- Job: keep moving air and light off the pressure sensor that a toy drone uses to hold its height. Slow pressure changes must still get through.
- Sensor: 2.0 x 2.5 mm and 0.95 mm high, soldered on a flat circuit board.
- The board's edge is 3.8 mm from the sensor's centre. At least 8 mm is free above the board.
- The pad stays put through flight vibration and carries no load.
- Dry air, 5 to 35 °C.
- 200,000 a year, placed by hand.

Foam with open pores suits this job, because it stops a gust but lets the pressure even out. It must be black, since pale foam of this thickness lets light through to the sensor. A moulded cap would need a vent and a way to hold it down.

I make the pad 6 x 6 mm. That leaves 1.75 to 2 mm of foam round the sensor to stick to the board, and 0.8 mm to the board's edge. At 3 mm thick it gives way by 0.95 mm over the sensor, about a third, and still closes down on the board all round. It therefore needs no pocket and can be a plain block.

A steel-rule die cuts it from sheet that already has adhesive on one side, of a kind that lets air through. The corners are rounded to 1 mm. The pad is square, so the worker can place it any way round.

The part in OpenSCAD (millimetres):

```openscad
// Foam pad.

$fn = 96;

FOAM_PAD = [6, 6, 3];
CORNER_RADIUS = 1;

module rect(width, length, r) {
    offset(r = r)
        square([width - 2 * r, length - 2 * r], center = true);
}

linear_extrude(height = FOAM_PAD[2])
    rect(FOAM_PAD[0], FOAM_PAD[1], r = CORNER_RADIUS);
```
